We need the body of a belt-driven linear stage, 390 mm long, 800 a year. Datum: underside, centre, drive end; x across, y along, z up.

- Two rails, 15 wide, at x = ±35 on z = 30; M4 every 60 from y = 32. They must lie parallel.
- A belt, 25 wide, returns along the middle at z = 12 to 16.
- A 48 wide idler fork slides along y, standing on z = 8, locked by M4 at (±19, 329).
- A stop block on the same level: M4 at (±19, 288) and (±19, 311), 4 mm dowels at (±19, 299.5). It takes 8 kN along y at z = 27.
- End plates: M4 at (x, z) = (±55.5, 46) and (±51, 5), dowels at (±46, 25).
- M5 nuts anywhere along x = ±35 below and z = 11.5 at the sides.
- A dovetailed colour strip, 9.7 wide, in each flank at z = 32.5.
- The carriage passes over the side walls at z = 55.

Everything here runs along y, and 800 a year carries a die, so the base is extruded in 6063-T6 and sawn. Extruded faces are not true enough for rails. The feet are faced first; then both rail seats and the channel are milled from them in one set-up. Each rail lies against a 2.5 mm shoulder. The channel is 48.1 mm wide, so the 48 mm fork slides without skewing.

A 22.5 x 12 mm void under each rail saves mass and leaves 8.5 mm above it, two diameters of M4 thread. Below, the base stands on two feet, so only they need facing. T-slots with a 6.4 mm mouth take the M5 nuts.

The side walls are 6 mm thick and end at z = 53.5, 1.5 mm under the carriage. The upper end screws sit in these walls, in ports open through a 2 mm slit, which spares the die a thin core. The lower screws and dowel holes are drilled in a jig.

The model, in FreeCAD:

```python
"""Base."""

import math

import FreeCAD as App
import Part
from FreeCAD import Vector

THREAD_PITCH = {3: 0.5, 4: 0.7, 5: 0.8}
TAP_DRILL = {3: 2.5, 4: 3.3, 5: 4.2}
LEAD_IN = 0.3
DOWEL_PRESS = (3.97, 7)  # diameter, depth: reamed
DOWEL_SLIP = (4.1, 5.5)  # drilled in the floor, for the stop block's dowels
DOWEL_PILOT, DOWEL_SUNK = 3.8, DOWEL_PRESS[1]
BASE_W, BASE_H, BASE_L = 118, 53.5, 390
BASE_TOP_R = 5.5
WALL_X = 53
CHANNEL_W, FLOOR_Z, CHANNEL_LEAD_IN = 48.1, 8, 0.6  # H9, milled with the rail seats: it guides the idler's fork
WAY_X, WAY_H, HOLD_X = 13, 0.5, 19  # fork and stop block stand on a raised way along each wall and are screwed to it
RELIEF_X, RELIEF_H = 12, 3.5  # the underside stands on two feet
SEAT_Z, SEAT_W, GUTTER_Z, SHOULDER_Z = 30, 15.5, 28.5, 32.5
VOID_X, VOID_Z = (28, 50.5), (9.5, 21.5)
SIDE_SLOT_Z, SLOT_MOUTH = 11.5, 6.4
SLOT_LIP, SLOT_W, SLOT_FLANK, SLOT_DEPTH = 1.8, 11, 1.6, 6.1  # slot 6 of 20 mm profiles: M5 hammer nuts drop in with the plates on
FLUTE_R, FLUTE_STEP, FLUTE_FIRST, FLUTES = 0.45, 1.6, 6.2, 3
STRIP_Z, STRIP_MOUTH, STRIP_ROOT, STRIP_DEPTH = 32.5, 8.4, 10, 1.5
PORT, PORT_SLIT = (55.5, 46), 2  # open screw port of the upper end screws
LOW_SCREW = (51, 5)
BASE_DOWEL = (46, 25)
END_TAP_DEPTH = 12
RAIL_X = 35
RAIL_W = 15
RAIL_Y = 1
RAIL_FIRST, RAIL_PITCH, RAIL_HOLES = 31, 60, 6
PITCH = 5
PULLEY_TEETH = 25
BELT_TEETH = 183
LEAD = PITCH * PULLEY_TEETH
CENTRES = (BELT_TEETH * PITCH - LEAD) / 2
PLATE_T = 10
HOUSING_L = 64
DRIVE_Y = -PLATE_T - HOUSING_L / 2
IDLER_Y = DRIVE_Y + CENTRES
FORK_SCREW_Y = -24
STOP_Y = 282.5
STOP_L = 34
STOP_SCREW_PITCH = 23
SIDES = (1, -1)


def pair(x, y):
    return [(x, y), (-x, y)]


def four(x, y):
    return [(x, y), (-x, y), (-x, -y), (x, -y)]


END_SCREWS = pair(*PORT) + pair(*LOW_SCREW)
RAIL_HOLE_YS = [RAIL_FIRST + k * RAIL_PITCH for k in range(RAIL_HOLES)]
RAIL_SCREWS = [(side * RAIL_X, RAIL_Y + y) for side in SIDES for y in RAIL_HOLE_YS[::side]]
STOP_SCREWS = [(x, STOP_L / 2 + y) for x, y in four(HOLD_X, STOP_SCREW_PITCH / 2)]
STOP_DOWELS = pair(HOLD_X, STOP_L / 2)
FORK_SCREWS = pair(HOLD_X, FORK_SCREW_Y)
HOLD_SCREWS = [(x, STOP_Y + y) for x, y in STOP_SCREWS] + [(x, IDLER_Y + y) for x, y in FORK_SCREWS]
FLOOR_DOWELS = [(x, STOP_Y + y) for x, y in STOP_DOWELS]
ALONG = Vector(0, BASE_L, 0)


def outline(corners):
    """A face through the corners (x, z) or (x, z, radius)."""
    points = [Vector(corner[0], 0, corner[1]) for corner in corners]
    edges, ends = [], []
    for i, corner in enumerate(corners):
        p = points[i]
        if len(corner) == 2:
            ends.append((p, p))
            continue
        radius = corner[2]
        a = (points[i - 1] - p).normalize()
        b = (points[(i + 1) % len(points)] - p).normalize()
        half_angle = a.getAngle(b) / 2
        reach = radius / math.tan(half_angle)
        start, end = p + a * reach, p + b * reach
        middle = p + (a + b).normalize() * (radius / math.sin(half_angle) - radius)
        edges.append(Part.Arc(start, middle, end).toShape())
        ends.append((start, end))
    for i in range(len(ends)):
        edges.append(Part.LineSegment(ends[i - 1][1], ends[i][0]).toShape())
    return Part.Face(Part.Wire(Part.sortEdges(edges)[0]))


def symmetric(half):
    """A face from the corners of its right half, listed upward."""
    return outline(half + [(-x, *rest) for x, *rest in reversed(half)])


def t_slot():
    """A T-slot that opens at the origin and runs in along z."""
    mouth, wall, knee = SLOT_MOUTH / 2, SLOT_W / 2, SLOT_LIP + SLOT_FLANK
    return symmetric([(mouth + 0.4, -1), (mouth + 0.4, 0), (mouth, 0.4), (mouth, SLOT_LIP, 0.4), (wall, SLOT_LIP, 0.5), (wall, knee, 0.5), (wall + knee - SLOT_DEPTH, SLOT_DEPTH, 0.5)])


def screw_port():
    """The screw port with its slit to the inside of the wall."""
    x, z = PORT
    r, h = TAP_DRILL[4] / 2, PORT_SLIT / 2
    neck = x - math.sqrt(r**2 - h**2)
    low, high = Vector(neck, 0, z - h), Vector(neck, 0, z + h)
    arc = Part.Arc(low, Vector(x + r, 0, z), high).toShape()
    slit = Part.makePolygon([high, Vector(WALL_X - 1, 0, z + h), Vector(WALL_X - 1, 0, z - h), low])
    return Part.Face(Part.Wire([arc] + slit.Edges))


def holes(part, spots, into, *steps, lead_in=0):
    """Cuts stepped holes, each step a (diameter, depth), into the part from the spots on its face."""
    for d, depth in steps:
        part = part.cut([Part.makeCylinder(d / 2, depth, spot, into) for spot in spots])
    if lead_in:
        r = steps[0][0] / 2
        part = part.cut([Part.makeCone(r + lead_in, r, lead_in, spot, into) for spot in spots])
    return part


def core_depth(size, depth):
    """How deep the tap drill goes for a thread of that depth."""
    return round(depth + 1.5 * THREAD_PITCH[size] + 0.2, 1)


def dowel_seats(part, spots, into):
    return holes(part, spots, into, DOWEL_PRESS, (DOWEL_PILOT, DOWEL_SUNK + 0.5), lead_in=LEAD_IN)


def extrusion():
    """The extrusion, from y = 0 to its far end."""
    edge, datum, wall = BASE_W / 2, RAIL_X - RAIL_W / 2, CHANNEL_W / 2
    body = symmetric([(RELIEF_X, RELIEF_H, 2), (RELIEF_X + RELIEF_H, 0), (edge - 0.6, 0), (edge, 0.6), (edge, BASE_H, BASE_TOP_R),
                      (WALL_X, BASE_H, 0.4), (WALL_X, GUTTER_Z, 1), (datum + SEAT_W + 1, GUTTER_Z, 0.5), (datum + SEAT_W, SEAT_Z - 0.3), (datum + SEAT_W, SEAT_Z),
                      (datum, SEAT_Z), (datum, SHOULDER_Z), (wall + CHANNEL_LEAD_IN, SHOULDER_Z), (wall, SHOULDER_Z - CHANNEL_LEAD_IN),
                      (wall, FLOOR_Z), (WAY_X, FLOOR_Z), (WAY_X - WAY_H, FLOOR_Z - WAY_H)]).extrude(ALONG)
    void = outline([(x, z, 2.5) for x, z in ((VOID_X[0], VOID_Z[0]), (VOID_X[1], VOID_Z[0]), (VOID_X[1], VOID_Z[1]), (VOID_X[0], VOID_Z[1]))])
    cuts = [void.extrude(ALONG), screw_port().extrude(ALONG)]
    cuts += [cut.mirror(Vector(0, 0, 0), Vector(1, 0, 0)) for cut in cuts]
    slot = t_slot().extrude(ALONG)
    strip = symmetric([(STRIP_MOUTH / 2, 0), (STRIP_ROOT / 2, STRIP_DEPTH)]).extrude(ALONG)
    for side in SIDES:
        inward = App.Rotation(Vector(0, 1, 0), -90 * side)
        # the slots in the foot and in the side
        cuts.append(slot.translated(Vector(side * RAIL_X, 0, 0)))
        cuts.append(slot.transformed(App.Placement(Vector(side * edge, 0, SIDE_SLOT_Z), inward).toMatrix()))
        cuts.append(strip.transformed(App.Placement(Vector(side * edge, 0, STRIP_Z), inward).toMatrix()))
        for k in range(FLUTES):
            rise = FLUTE_FIRST + k * FLUTE_STEP
            for z in (STRIP_Z + rise, STRIP_Z - rise):
                cuts.append(Part.makeCylinder(FLUTE_R, BASE_L, Vector(side * edge, 0, z), Vector(0, 1, 0)))
    return body.cut(cuts)


down = Vector(0, 0, -1)
base = extrusion()
base = holes(base, [Vector(x, y, SEAT_Z) for x, y in RAIL_SCREWS], down, (4, SEAT_Z - VOID_Z[1] + 1), lead_in=LEAD_IN)
base = holes(base, [Vector(x, y, FLOOR_Z) for x, y in HOLD_SCREWS], down, (4, FLOOR_Z), lead_in=LEAD_IN)
base = holes(base, [Vector(x, y, FLOOR_Z) for x, y in FLOOR_DOWELS], down, DOWEL_SLIP, lead_in=LEAD_IN)
for end, into in ((0, Vector(0, 1, 0)), (BASE_L, Vector(0, -1, 0))):
    base = holes(base, [Vector(x, end, z) for x, z in END_SCREWS], into, (4, END_TAP_DEPTH))
    # the screw ports already have the size of the tap drill
    base = holes(base, [Vector(x, end, z) for x, z in pair(*LOW_SCREW)], into, (TAP_DRILL[4], core_depth(4, END_TAP_DEPTH)))
    base = dowel_seats(base, [Vector(x, end, z) for x, z in pair(*BASE_DOWEL)], into)

result = base.removeSplitter()
Part.show(result)
```
